The water cannon of a fire robot needs a stand that carries its body above the deck, 120 a year. From the ground under the hull's middle (x aft, z up, all on the centre line), two cross bars offer flat tops at z 150 with 9 mm holes at x −22 and 176 for M8 screws from below, and the body has a pad 30 wide at z 180 from x 91 to 161, with M8 threads 13 deep at x 100 and 148. A pivot pin's head turns above it at x 32, down to z 182, with a cast knuckle that swings 35 degrees to each side about the pin: a band of 47 mm radius round a level axis at z 235, from x 15 to 45 when it points straight ahead, and a round bulb of 46 mm radius about x 26, z 238.5. At full elevation the jet pushes at x −23, z 267, aft with 310 N and down with 660 N, and everything is wet.

The body sits behind and the front bar lies far ahead, so the stand is a long, low bracket. A profile milled from 6061 plate, 30 mm thick to match the pad, does it in one piece without welding.

It runs from x −45 to 192. The top is at z 180 under the body and drops to z 174 below the pivot, which leaves the pin's head 8 mm. A horn rises at the front.

Both body screws come from below and sit 11 mm deep in counterbores, so the heads clear the underside and an M8 × 30 gets 11 mm of thread. Threads 15 mm deep take the bars' screws.

The jet puts (660 × 199 − 310 × 117) / 198 = 480 N on the front bar. A slot 64 by 11 mm leaves two straps 6.5 mm high. They share that force and see roughly 50 MPa from bending and pull. The outer edges are rounded by 3 mm, since hoses and hands rub there.

CAD program (build123d, mm):

```python
"""Monitor foot. The profile is drawn in x and y: y here is the brief's z, up from the ground, and z runs across from the centre line."""

from math import atan2, dist, pi, radians, sqrt, tan
from build123d import *

PITCH = {3: 0.5, 4: 0.7, 5: 0.8, 6: 1.0, 8: 1.25, 10: 1.5}
CLEAR = {3: 3.4, 4: 4.5, 5: 5.5, 6: 6.6, 8: 9.0}
SPOT = {4: 8.0, 5: 10.0, 6: 11.0, 8: 15.0}
DECK_Z = 138
BEAM_X = (-22, 176)
BAR_T = 12
PAN_X = 32
PAN_Z = 235
FOOT_PAD = (-94, 70, 30, 55)
FOOT_BOLTS = (-68, -116)
FOOT_W, FOOT_Z, FOOT_SEAT, FOOT_BAR_TAP, FOOT_EDGE = 30, DECK_Z + BAR_T, 161, 15, 3
FOOT_LINE = [(-45, FOOT_Z), (192, FOOT_Z), (192, 172, 6), (176, PAN_Z - FOOT_PAD[3], 6), (84, PAN_Z - FOOT_PAD[3], 6), (74, 174, 8), (12, 174, 8), (5, 193, 4), (-13, 197, 4),
             (-27, 169, 10), (-45, 160, 5)]  # the horn's rear corner clears the as-cast knuckle at full swing
FOOT_WINDOW = (42, 162, 64, 11)


def outline(points):
    """A face through the points. A third number is the radius of the arc that leads to that point, counter-clockwise if positive."""
    edges = []
    for a, b in zip(points[-1:] + points, points):
        chord = dist(a[:2], b[:2])
        if chord > 1e-6 and len(b) == 2:
            edges.append(Edge.make_line(a[:2], b))
        elif chord > 1e-6:
            bulge = (abs(b[2]) - sqrt(max(b[2] ** 2 - chord ** 2 / 4, 0))) / chord * (1 if b[2] > 0 else -1)
            crown = ((a[0] + b[0]) / 2 + bulge * (b[1] - a[1]), (a[1] + b[1]) / 2 - bulge * (b[0] - a[0]))
            edges.append(Edge.make_three_point_arc(a[:2], crown, b[:2]))
    face = Face(Wire(edges))
    return face if face.normal_at().Z > 0 else -face


def turn_at(a, b, c):
    """The angle through which a line from a over b to c turns left, in radians."""
    return (atan2(c[1] - b[1], c[0] - b[0]) - atan2(b[1] - a[1], b[0] - a[0]) + pi) % (2 * pi) - pi


def filleted(corners):
    """Points for outline() from corners whose third number is a fillet radius."""
    points = []
    for a, b, c in zip(corners[-1:] + corners, corners, corners[1:] + corners[:1]):
        if len(b) == 2:
            points.append(b)
            continue
        turn = turn_at(a, b, c)
        back = b[2] * tan(abs(turn) / 2)
        ends = [tuple(b[i] + (p[i] - b[i]) * back / dist(p[:2], b[:2]) for i in (0, 1)) for p in (a, c)]
        points += [ends[0], (*ends[1], b[2] if turn > 0 else -b[2])]
    return points


def backward(points):
    arcs = [p[2:] for p in points[1:]] + [()]
    return [(*p[:2], *(-r for r in arc)) for p, arc in zip(points, arcs)][::-1]


def half_section(outside, inside=None):
    """Half of a round piece, from its outer and inner lines of (radius, z)."""
    return Plane.XZ * outline(outside + backward(inside or [(0, outside[0][1]), (0, outside[-1][1])]))


def facing(at, way):
    return Location(Plane(at, z_dir=way))


def drill_depth(d, depth):
    return depth + 2 * PITCH[d]


def hole(d, depth, bore=None, sink=None):
    """A hole down from each location, with a counterbore (diameter, depth) or a 90 degree countersink."""
    mouth = [(d / 2, -bore[1]), (bore[0] / 2, -bore[1]), (bore[0] / 2, 0)] if bore else [(d / 2, (d - sink) / 2), (sink / 2, 0)] if sink else [(d / 2, 0)]
    add(Solid.revolve(half_section([(d / 2, -depth), *mouth]), 360, Axis.Z), mode=Mode.SUBTRACT)


def tapped(d, depth):
    """A blind tapped hole down from each location, with the drill's run-on and point."""
    core, deep = (d - PITCH[d]) / 2, drill_depth(d, depth)
    line = [(0, -deep - core / tan(radians(70))), (core, -deep), (core, -depth), (d / 2, -depth), (d / 2, 0)]
    add(Solid.revolve(half_section(line), 360, Axis.Z), mode=Mode.SUBTRACT)


def key_outline(width, length):
    end = (length - width) / 2
    return outline([(width / 2, -end, width / 2), (width / 2, end), (-width / 2, end, width / 2), (-width / 2, -end)])


def foot_window():
    x, y, long, high = FOOT_WINDOW
    return Pos(x, y) * Rot(0, 0, 90) * key_outline(high, long)


with BuildPart() as foot:
    extrude(outline(filleted(FOOT_LINE)), FOOT_W / 2, both=True)
    fillet([edge for face in foot.faces().filter_by(Axis.Z) for edge in face.edges()], FOOT_EDGE)
    extrude(foot_window(), FOOT_W / 2, both=True, mode=Mode.SUBTRACT)
    with Locations(*[facing((PAN_X - z, FOOT_Z, 0), (0, -1, 0)) for z in FOOT_BOLTS]):
        hole(CLEAR[8], PAN_Z - FOOT_Z, bore=(SPOT[8], FOOT_SEAT - FOOT_Z))
    with Locations(*[facing((x, FOOT_Z, 0), (0, -1, 0)) for x in BEAM_X]):
        tapped(8, FOOT_BAR_TAP)

result = foot.part
```
